Inside a covered slide, this housing holds the fixed bearings of a ball screw and joins them to the motor's end plate. With x measured inward from that plate, y from centre and z from the underside, the axis is at z = 34: two 28 x 8 bearings lie from x = 46 to 62 and are pressed home by a cap with a spigot 2 long and four M4 screws at y = ±12.5, 13.5 above and below the axis, a 19 mm hexagon lock nut lies at 32 to 40, with an M3 set screw turned from above at x = 36, and a 25 mm coupling runs from 28 into the plate's 38.1 bore, with clamp screws at (x, y) = (22.5, 8.5) and (3.5, -8.5), turned from above. The base gives a seat 33 wide at z = 12.5 with M4 screws from below at y = ±8.5; the plate has M5 screws at (±29, 42); the carriage passes over with a tunnel 34 wide, its ceiling at z = 52.5, and stops at x = 16 on two 8 mm buffers with M4 studs. Thrust reaches 2.3 kN either way; 1,000 yearly.

The tunnel dictates a slim nose: 32.96 wide to fit the seat, with its top at z = 51.5. Around the 29 mm coupling bore that leaves 2 mm walls. Even where the key window is cut, some 500 mm² remain, so 2.3 kN gives about 4.5 MPa of direct stress.

It is milled from 6061-T6, with foot and bearing seat in the same set-up. The seat is 17.5 deep and ends at a shoulder of 23 mm bore, 5.5 thick, which stops the outer rings. The two M4 foot threads go under that shoulder, because under the coupling bore their drill would break through.

At the plate the nose grows into a flange 67 wide and 8 thick, which fills the space behind the buffers and takes the M5 screws. It hangs clear of the base, so only the nose is seated. A spigot 3 long fits the plate's bore. A 24 mm window and a 4.5 mm hole let a key down to the lock nut's set screw and the two clamp screws.

The model, in build123d:

```python
"""Motor bracket. The nose, which holds the fixed bearings, lies on x = 0; x runs toward the end plate, whose inner face is at x = 63.5."""

import math
from build123d import *

LENGTH = 370
AXIS_Z = 34  # height of the screw
LEAD_IN = 0.5  # chamfer of bores and spigots
SPIGOT_PLAY = 0.06  # comes off each spigot's diameter
PITCH = {3: 0.5, 4: 0.7, 5: 0.8, 6: 1}
PLATE_T = 10
END_SCREW = 5
UPPER_SCREWS = [(-29, 42), (29, 42)]  # (y, z) of the plate's screws into the bracket
PILOT_D = 38.1
SUPPORT_Z, SUPPORT_PLAY = 12.5, 0.04  # the base's seat is H7 wide; the play comes off the foot's width
CHAMBER_Y = 8.5
SHOULDER_X = 292  # the motor end of the ball thread, from the slide's far end, as are BEARING_X, NOSE_X and COUPLING_X
JOURNAL_L = 36
STUB_L = 15
BEARING_W = 8
FIXED_BEARING_D = 28
SPACER_L = 6
SUPPORT_Y, SUPPORT_KNEE, SUPPORT_R = 33.5, 36, 3  # the flange's half width, the height of its knee, and its corner radius
BRACKET_W, BRACKET_TOP, BRACKET_FLANGE, BRACKET_SPIGOT = 33, 51.5, 8, 3
BRACKET_CHIN_W, BRACKET_CHIN_Z, BRACKET_CROWN, BRACKET_RELIEF = 28, 14.5, 58, 0.5  # the flange hangs clear of the base, so that only the nose is seated
SHOULDER_D, SHOULDER_T, COUPLING_ROOM = 23, 5.5, 29
WINDOW_L, WINDOW_W, WINDOW_R, KEY_HOLE_D = 24, 24, 4.5, 4.5
FOOT_SCREW = 4
FOOT_THREAD = 8.2
CAP_SPIGOT = 2
CAP_GAP = 0.5  # the cap bears on the outer rings, never on the bracket
CAP_SCREW, CAP_ACROSS, CAP_UP, CAP_THREAD = 4, 25, 27, 8.5
BUMPER_STUD = 4
DRIVE_BUMPERS = [(-26, 51.5), (26, 51.5)]
COUPLING_L = 30
HUB_L = 11
CLAMP_OFF = 8.5
BEARING_X = SHOULDER_X + SPACER_L  # the fixed pair begins here
NOSE_X = BEARING_X - CAP_SPIGOT + CAP_GAP
BRACKET_L = LENGTH - PLATE_T - NOSE_X
SEAT_L = BEARING_X + 2 * BEARING_W - NOSE_X
FOOT_X = SEAT_L + SHOULDER_T / 2  # from the bracket's nose
WINDOW_X = SEAT_L + SHOULDER_T + WINDOW_L / 2
COUPLING_X = SHOULDER_X + JOURNAL_L + STUB_L - HUB_L
KEY_HOLE_X = COUPLING_X + COUPLING_L - HUB_L / 2 - NOSE_X  # over the motor hub's clamp screw
CORNERS = [(-1, -1), (1, -1), (1, 1), (-1, 1)]
CAP_HOLES = [(u * CAP_ACROSS / 2, AXIS_Z + v * CAP_UP / 2) for u, v in CORNERS]
LOW = (Align.CENTER, Align.CENTER, Align.MIN)
HIGH = (Align.CENTER, Align.CENTER, Align.MAX)


def both_sides(half):
    """A closed outline from its right half."""
    return half + [(-y, z, r) for y, z, r in reversed(half)]


def outline(corners):
    """A sketch through the corners, each rounded by its radius."""
    with BuildSketch() as sketch:
        Polygon(*[c[:2] for c in corners], align=None)
        for radius in sorted({c[2] for c in corners} - {0}):
            spots = [c[:2] for c in corners if c[2] == radius]
            fillet([v for v in sketch.vertices() if any(math.dist((v.X, v.Y), s) < 1e-6 for s in spots)], radius)
    return sketch.sketch


def nose_outline():
    foot = (BRACKET_W - SUPPORT_PLAY) / 2
    return both_sides([(foot, SUPPORT_Z, 0), (foot, BRACKET_TOP, 0)])


def bracket_flange_outline():
    return both_sides([(BRACKET_CHIN_W / 2, BRACKET_CHIN_Z, 0), (SUPPORT_Y, SUPPORT_KNEE, SUPPORT_R), (SUPPORT_Y, BRACKET_CROWN, SUPPORT_R)])


def across(x, way=1):
    """A sketch plane at x with y and z as its axes; its normal points along x, or against it."""
    return Plane(origin=(x, 0, 0), x_dir=(0, way, 0), z_dir=(way, 0, 0))


def tap_drill(d):
    return d - PITCH[d]


def drilled_depth(d, thread):
    return thread + 2.5 * PITCH[d]


def tapped_hole(d, thread, drilled=None):
    """A blind thread under z = 0, with the drill's run-on and point below it."""
    core, deep = tap_drill(d) / 2, drilled or drilled_depth(d, thread)
    with BuildPart() as hole:
        with BuildSketch(Plane.XZ):
            Polygon((0, 0), (0, -deep - core * math.tan(math.radians(20))), (core, -deep), (core, -thread), (d / 2, -thread), (d / 2, 0), align=None)
        revolve(axis=Axis.Z)
    return hole.part


def rims(part, x, d):
    """The round edges of diameter d about the screw's axis that lie at x."""
    return [e for e in part.edges().filter_by(GeomType.CIRCLE) if abs(e.radius - d / 2) < 1e-4 and (e.arc_center - Vector(x, 0, AXIS_Z)).length < 1e-4]


nose, flange = outline(nose_outline()), outline(bracket_flange_outline())
cap_hole, foot_hole = tapped_hole(CAP_SCREW, CAP_THREAD), tapped_hole(FOOT_SCREW, FOOT_THREAD)
end = BRACKET_L + BRACKET_SPIGOT
with BuildPart() as bracket:
    with BuildSketch(Plane.YZ):
        add(nose)
    extrude(amount=BRACKET_L - BRACKET_FLANGE)
    chamfer(bracket.faces().sort_by(Axis.X)[0].edges(), LEAD_IN)
    with BuildSketch(across(BRACKET_L - BRACKET_FLANGE)):  # relief between foot and flange
        add(nose)
        add(flange, mode=Mode.SUBTRACT)
    extrude(amount=-BRACKET_RELIEF, mode=Mode.SUBTRACT)
    with BuildSketch(across(BRACKET_L - BRACKET_FLANGE)):
        add(flange)
    extrude(amount=BRACKET_FLANGE)
    with BuildSketch(across(BRACKET_L)):
        with Locations((0, AXIS_Z)):
            Circle((PILOT_D - SPIGOT_PLAY) / 2)
    extrude(amount=BRACKET_SPIGOT)
    with Locations(across(0, -1)):
        with Locations((0, AXIS_Z)):  # H7 seat, and the shoulder of the outer rings
            CounterBoreHole(SHOULDER_D / 2, FIXED_BEARING_D / 2, SEAT_L)
        with Locations(*CAP_HOLES):
            add(cap_hole, mode=Mode.SUBTRACT)
    with Locations(across(end)):
        with Locations((0, AXIS_Z)):
            Cylinder(COUPLING_ROOM / 2, end - SEAT_L - SHOULDER_T, align=HIGH, mode=Mode.SUBTRACT)
    chamfer(rims(bracket, 0, FIXED_BEARING_D) + rims(bracket, end, PILOT_D - SPIGOT_PLAY), LEAD_IN)
    with BuildSketch(Plane.XY.offset(BRACKET_TOP)):  # key window over the lock nut and the coupling
        with Locations((WINDOW_X, 0)):
            RectangleRounded(WINDOW_L, WINDOW_W, WINDOW_R)
    extrude(amount=AXIS_Z - BRACKET_TOP, mode=Mode.SUBTRACT)
    with Locations((KEY_HOLE_X, -CLAMP_OFF, AXIS_Z)):
        Cylinder(KEY_HOLE_D / 2, BRACKET_CROWN - AXIS_Z, align=LOW, mode=Mode.SUBTRACT)
    with Locations(across(BRACKET_L - BRACKET_FLANGE, -1)):
        with Locations(*UPPER_SCREWS):
            Cylinder(END_SCREW / 2, BRACKET_FLANGE, align=HIGH, mode=Mode.SUBTRACT)
        with Locations(*DRIVE_BUMPERS):
            Cylinder(BUMPER_STUD / 2, BRACKET_FLANGE, align=HIGH, mode=Mode.SUBTRACT)
    with Locations(*[Location((FOOT_X, side * CHAMBER_Y, SUPPORT_Z), (180, 0, 0)) for side in (-1, 1)]):
        add(foot_hole, mode=Mode.SUBTRACT)

result = bracket.part
```
